An outer wing panel plugs on to a drone's centre wing, and a steel pin of 8 x 40 mm stops it from twisting. This part holds that pin for good in the centre wing's end rib, which is plywood 4 mm thick. Taking the rib's outer face as datum, the pin must stand out 20 mm, square to the rib, and nothing else may stand proud. The panel pushes sideways on the pin with up to 500 N, centred 7 mm outside the datum. Behind the rib there is a clear space 50 mm across, 24 mm deep round the pin's axis and 21 mm at its upper edge. Air temperature falls to -70 C. Four are made a year.

A pin set straight into 4 mm of plywood would work loose: 500 N at 9 mm from the rib's middle is 4.5 N m, and the hole's edge is too short to resist it. So I turn a flanged boss from 6061-T6 bar.

A 16 mm spigot passes through the rib and ends flush with its outer face. It presses on the wood with 500 / (16 x 4) = 8 MPa. A flange of 44 x 2 mm is bonded to the rib's back and takes the tilting moment at about 0.6 MPa in the glue.

The pin sits 20 mm deep in a blind hole of 8.1 mm, so half of its length is held and the floor sets how far it stands out. The boss is 26 mm long in all. That puts 22 mm behind the rib, inside the 24 available, and leaves over 3 mm of metal beyond the drill's point.

The model, in build123d:

```python
"""Drag boss. Holds the drag pin in a blind hole, and spreads its load over the rib"""

from build123d import *

GLUE = 0.1
LOAD_RIB = 4
DRAG_PIN = (8, 40)
DRAG_PIN_DEPTH = 20
DRAG_SPIGOT = 16
DRAG_FLANGE = (44, 2)
DRAG_BOSS = 26


def turned(*profile):
    """Half a section (radius, z) for revolving about z."""
    return Plane.XZ * Face(Wire.make_polygon(profile))


def drag_profile(length):
    """Outside of the drag pin's boss, as (radius, z) inward from the face that lies flush with its rib."""
    spigot, (flange, thickness) = DRAG_SPIGOT / 2, DRAG_FLANGE
    return [(spigot - 0.3, 0), (spigot, 0.3), (spigot, LOAD_RIB), (flange / 2, LOAD_RIB), (flange / 2, LOAD_RIB + thickness), (spigot, LOAD_RIB + thickness), (spigot, length)]


hole = (DRAG_PIN[0] + GLUE) / 2
with BuildPart() as part:
    revolve(turned(*drag_profile(DRAG_BOSS), (0, DRAG_BOSS), (0, DRAG_PIN_DEPTH + 0.6 * hole), (hole, DRAG_PIN_DEPTH), (hole, 0)), Axis.Z)

result = part.part
```
